Turn a piston's upright stroke of 12.6 mm into the opening and closing of two jaws. The datum is the rod's axis at the head's underside, jaws closed.

- Piston: seats on the rod's end at -23.6, with a pilot 11 mm wide and 2.3 deep, flats 9.6 apart that face front and back; an M6 screw enters from below.
- Bush: bore about 12.01, from -8.7 to -0.4, with an O-ring inside.
- Jaws: one each side, sloped 39° off the rod's axis, leaning inward at the top. Square to the slope, their faces lie 7.7 from the datum; T-slots are 5.2 wide to 11.7, then 10 wide to 15.7.
- Guides: slots 4.06 wide in front and behind, 15 apart at the mouth and 21.8 at the floor. They reach from 7.7 up to 13.7 at the mouth, and from 5.7 to 15.7 at the floor. They take side force.
- Chamber: floor at -0.3, lid at 21.5.

Force is 1.5 kN up and 1.4 kN down at 8 bar, greased. 600 a year.

Head and rod are one piece of tool steel O1, so no joint between them can work loose. The head is milled from both flanks and the rod turned; then rod, tenon, web and ramps are ground after hardening.

The wings are 3.9 mm thick in 4 mm slots, 9.6 mm wide on 3.8 mm necks. Closing at 8 bar puts 714 / sin 39° = 1.13 kN on each. Spread over two strips of 2.2 x 11 mm, that is 23 MPa with the jaws closed.

A 4 mm web, 21.2 mm wide, runs in the guide slots and takes side force off the rod. Its lower edges are chamfered to find the slots. The head is 8.6 mm high, which leaves 0.3 mm under the lid at full stroke.

The 11.98 mm rod ends in a 10.98 mm tenon with two flats. A 30° cone between them passes the O-ring without cutting it.

CAD program (OpenSCAD, mm):

```openscad
/* Wedge. The origin lies in the middle of the head's underside. */

$fn = 96;
eps = 0.01;

RAMP = 39;
DRILL_POINT = 118;
LEAD_IN = 0.3;
ROD_D = 11.98;
COVER_T = 6;
SPIGOT_H = 2.2;
PISTON_Z = COVER_T + SPIGOT_H;
WEDGE_Z = 31.8;
WEDGE_H = 8.6;
WEDGE_L = 39;
CORE_U = 7.4;
HOOK_U = 11.7;
HOOK_T = 4;
HOOK_PLAY = 0.05;
WING_W = 9.6;
WING_NECK_W = 3.8;
WEDGE_ROOT_R = 0.5;
CORE_W = 12.4;
WEB_T = 4;
WEB_W = 21.2;
WEB_LEAD_Y = 7;
ROD_L = WEDGE_Z - PISTON_Z;
ROD_RELIEF_D = 11.4;
ROD_RELIEF_W = 1.5;
ROD_LEAD_ANGLE = 30;
TENON_D = 10.98;
TENON_FLATS = 9.56;
TENON_L = 2.4;
TENON_EDGE = 0.2;
ROD_THREAD = [6, 13.6, 15.3];  // M6: size, thread depth, drill depth
ROD_THREAD_DRILL_D = 5;
ROD_LEAD = 1 / tan(ROD_LEAD_ANGLE);

// A right half, and its image across the upright axis.
function mirrored(corners) =
    concat(corners, [for (i = [len(corners) - 1 : -1 : 0]) [-corners[i][0], corners[i][1]]]);

// Where the ramp at u lies, z above the wedge's underside.
function ramp_x(u, z) = (u - z * sin(RAMP)) / cos(RAMP);

// An upright section in x and z, w wide across y.
module across_y(w) {
    rotate([90, 0, 0])
        linear_extrude(w, center = true)
            children();
}

module wedge_outline() {
    back = HOOK_U + HOOK_T - HOOK_PLAY;
    polygon(mirrored([
        [WEDGE_L / 2, 0],
        [WEDGE_L / 2, (back - WEDGE_L / 2 * cos(RAMP)) / sin(RAMP)],
        [ramp_x(back, WEDGE_H), WEDGE_H]
    ]));
}

module web() {
    linear_extrude(WEDGE_H)
        offset(r = -WEDGE_ROOT_R) offset(delta = WEDGE_ROOT_R) {
            square([WEB_T + 2, CORE_W], center = true);
            square([WEB_T, WEB_W], center = true);
        }
}

module groove() {
    rotate([0, -RAMP, 0])
        linear_extrude(2 * WEDGE_L, center = true)
            offset(r = WEDGE_ROOT_R) offset(delta = -WEDGE_ROOT_R)
                translate([CORE_U, WING_NECK_W / 2])
                    square([HOOK_U + HOOK_PLAY - CORE_U, WEB_W - WING_NECK_W / 2]);
}

module web_lead() {
    translate([0, -WEB_LEAD_Y, 0])
        rotate([90, 0, 0])
            linear_extrude(WEB_W)
                polygon([
                    [WEB_T / 2 - LEAD_IN - eps, -eps],
                    [WEB_T / 2 + eps, -eps],
                    [WEB_T / 2 + eps, LEAD_IN + eps]
                ]);
}

module head() {
    difference() {
        union() {
            across_y(WING_W) wedge_outline();
            // The grooves trim the core's ramps
            across_y(CORE_W)
                polygon(mirrored([for (z = [0, WEDGE_H]) [ramp_x(CORE_U + eps, z), z]]));
            web();
        }
        for (i = [0, 1], j = [0, 1])
            mirror([i, 0, 0]) mirror([0, j, 0]) {
                // Grooves for the jaws' ribs
                groove();
                // The web's lower edges lead it into the rails' slots
                web_lead();
            }
    }
}

// From the tenon's end, over the cone that passes the rod's seal, up to the relief.
module rod_body() {
    rotate_extrude()
        polygon([
            [0, -ROD_L],
            [TENON_D / 2 - TENON_EDGE, -ROD_L],
            [TENON_D / 2, TENON_EDGE - ROD_L],
            [TENON_D / 2, TENON_L - ROD_L],
            [ROD_D / 2, TENON_L - ROD_L + ROD_LEAD * (ROD_D - TENON_D) / 2],
            [ROD_D / 2, -ROD_RELIEF_W],
            [ROD_RELIEF_D / 2, -ROD_RELIEF_W],
            [ROD_RELIEF_D / 2, eps],
            [0, eps]
        ]);
}

module tenon_flat() {
    rotate([90, 0, 90])
        linear_extrude(2 * ROD_D, center = true)
            polygon([
                [TENON_FLATS / 2, -ROD_L - eps],
                [TENON_FLATS / 2, TENON_L - ROD_L],
                [ROD_D, TENON_L - ROD_L + ROD_LEAD * (ROD_D - TENON_FLATS / 2)],
                [ROD_D, -ROD_L - eps]
            ]);
}

// A threaded hole that rises from z = 0.
module tap(size, thread_depth, drill_d, drill_depth) {
    point = drill_d / 2 / tan(DRILL_POINT / 2);
    rotate_extrude()
        polygon([
            [0, -eps],
            [size / 2, -eps],
            [size / 2, thread_depth],
            [drill_d / 2, thread_depth],
            [drill_d / 2, drill_depth],
            [0, drill_depth + point]
        ]);
}

module rod() {
    difference() {
        rod_body();
        for (j = [0, 1])
            mirror([0, j, 0]) tenon_flat();
        translate([0, 0, -ROD_L])
            tap(ROD_THREAD[0], ROD_THREAD[1], ROD_THREAD_DRILL_D, ROD_THREAD[2]);
    }
}

union() {
    head();
    rod();
}
```
